Closes a small toy's battery case for good: a child must not get it open. Datum, mm: x from the case's front face, y its middle, z its inner floor.
- Case: inner sides y ±6.35 at the top, rim z 8.45. Nothing may stand above the rim. The rear wall leans back inside, from x 47.2 at the floor to 49.8 at the rim.
- Each side has three windows, 4.4 long at x 10.3, 24.3 and 38.3, z 6.5 to 7.4, through a 0.75 wall.
- Front ribs carry the lid at z 7.75. Open for a socket: x under 2, y over 1.9. A notch in the front wall's rim, y -5.4 to -3.0 and down to z 7.7, takes the stub of the lid's gate.
- Upright circuit board at x 1.9 to 2.7, top z 7.6. Plugging in pushes it rearward.
- Cell from x 3.4 to 46.4, 12 wide, top z 7.0, its long edges rounded to 2. Foam on it needs 0.75. Foam on its rear end, 9 wide, z 2 to 7, is squeezed to 0.7.
- 200,000 a year.

Snapping shut once and staying shut calls for square barbs and a material that gives on the way in. I mould the lid in polypropylene.

It is a 0.7 mm plate that drops between the case's walls with 0.07 mm a side and ends flush with the rim. That leaves 0.75 mm over the cell. Six barbs, each 4 mm long, slope underneath so that they push the walls apart. They then spring 0.45 mm into the windows, and their flat tops hold. With no edge standing proud, there is little for a fingernail to lift. The gate sits on the front edge at y -4.2, where the rim's notch takes its stub; the notch ends 0.05 mm under the plate, too little for a nail.

Two features hang below the plate. A rib just behind the circuit board backs its top 0.45 mm against the push of plugging in, and stays 0.15 mm above the cell. At the other end the case's wall leans away from the cell, so a plate 9 mm wide reaches down to z 2 and gives the rear foam something to press on. One front corner is cut out for the socket.

The barbs' legs hang to z 6.55, beside the cell's rounded edges. Sharp inner corners would clear the pouch by only 0.2 mm, and the cell can slide 0.3 mm sideways, which would bring it against them. So those corners have a 0.4 mm bevel, which keeps them nearly 0.3 mm clear even then.

The model, in CadQuery:

```python
"""Battery lid. Snaps down between the tray's walls for good, on six square barbs.

The origin is the whole toy's: the brief's datum lies at x -20.3, y 0, z 10.5, the same way up."""

import math

import cadquery as cq

DRAFT = 0.6
SHUT_OFF = 3
PLUG_Y = 4.4
PLUG_Z = 17.2
JACK_SIZE = (6.2, 4.8, 2.8)
CASE_WALL, CASE_FRONT_X, CASE_Y, CASE_Z, CASE_TOP_Z = 0.75, -20.3, 7.1, 9.75, 18.95
CASE_HEEL = (27.7, 10.8)
CASE_END_X = 30.3
LID_T = 0.7
LID_PLAY, BARB_X, BARB_L, BARB_H, BARB_Z = 0.07, (-10, 4, 18), 4, 0.45, (17.05, 17.85)
CELL_X = -16.9
CELL_SIZE = (43, 12, 7)
CUSHION_SIZE, CUSHION_Z, CUSHION_ROOM = (5, 9, 1), 15, 0.7  # foam on both ends of the cell, squeezed from 1 to 0.7
GUARD_SIZE = (0.8, 12.2, 7.6)
LID_Z, CASE_FLOOR_Z = CASE_TOP_Z - LID_T, CASE_Z + CASE_WALL
GUARD_X = CELL_X - CUSHION_ROOM - GUARD_SIZE[0]


def block(x0, x1, y0, y1, z0, z1, draft=DRAFT):
    """A rectangle at z0, drawn to z1 and narrowing by the draft."""
    narrowing = 2 * abs(z1 - z0) * math.tan(math.radians(draft))
    return (
        cq.Workplane("XY", origin=((x0 + x1) / 2, (y0 + y1) / 2, z0))
        .rect(x1 - x0, y1 - y0)
        .workplane(offset=z1 - z0)
        .rect(x1 - x0 - narrowing, y1 - y0 - narrowing)
        .loft(ruled=True)
    )


def slab(outline, half):
    """An outline of (x, z), drawn to both sides along y."""
    return cq.Workplane("XZ").polyline(outline).close().extrude(half, both=True)


def bar(outline, x0, x1):
    """An outline of (y, z), drawn along x."""
    return cq.Workplane("YZ", origin=(x0, 0, 0)).polyline(outline).close().extrude(x1 - x0)


def case_body(inset):
    """The case from its floor to its top, with draft on its sides and front; with an inset, the room in it."""
    end_wall = inset + 0.05 if inset else 0
    heel_x, end_x = CASE_HEEL[0] - end_wall, CASE_END_X - end_wall
    body = block(CASE_FRONT_X + end_wall, CASE_END_X + 1, inset - CASE_Y, CASE_Y - inset, CASE_TOP_Z, CASE_Z + inset)
    return body.intersect(
        slab([(CASE_FRONT_X - 1, CASE_Z), (heel_x, CASE_Z), (heel_x, CASE_HEEL[1]), (end_x, CASE_TOP_Z), (CASE_FRONT_X - 1, CASE_TOP_Z)], 10)
    )


def jack_notch():
    """The corner of the case where the socket looks out."""
    return block(CASE_FRONT_X - 1, GUARD_X + 0.1, PLUG_Y - JACK_SIZE[1] / 2 - 0.1, CASE_Y + 1, PLUG_Z - JACK_SIZE[2] / 2, CASE_TOP_Z, -SHUT_OFF)


edge, (low, high) = CASE_Y - CASE_WALL - LID_PLAY - 0.01, BARB_Z
tip, guard_back, cell_end = CASE_Y - CASE_WALL + BARB_H, GUARD_X + GUARD_SIZE[0] + 0.05, CELL_X + CELL_SIZE[0] + CUSHION_ROOM
# The leg's inner corner is bevelled by 0.4, to stay clear of the pouch.
barb = [(edge - CASE_WALL, LID_Z + 0.1), (edge - 0.7, low + 0.4), (edge - 0.3, low), (edge, low), (tip, high - 0.2), (tip, high), (edge, high), (edge, LID_Z + 0.1)]

room = case_body(CASE_WALL + LID_PLAY)
above = cq.Workplane("XY", origin=(0, 0, LID_Z)).box(100, 100, 10, centered=(True, True, False))
part = room.intersect(above).cut(jack_notch())
for x in BARB_X:
    leg = bar(barb, x - BARB_L / 2, x + BARB_L / 2)
    part = part.union(leg).union(leg.mirror("XZ"))

# A rib behind the protection board takes the push on the socket; a plate backs the cell's rear cushion.
rib = block(guard_back, guard_back + CASE_WALL, 0.1 - edge, edge - 0.1, LID_Z + 0.1, CASE_FLOOR_Z + CELL_SIZE[2] + 0.15, 1)
plate = block(cell_end - 0.05, cell_end + CASE_WALL + 0.05, -CUSHION_SIZE[1] / 2, CUSHION_SIZE[1] / 2, LID_Z + 0.1, CUSHION_Z - CUSHION_SIZE[0] / 2)

result = part.union(rib).union(plate.intersect(room))
```
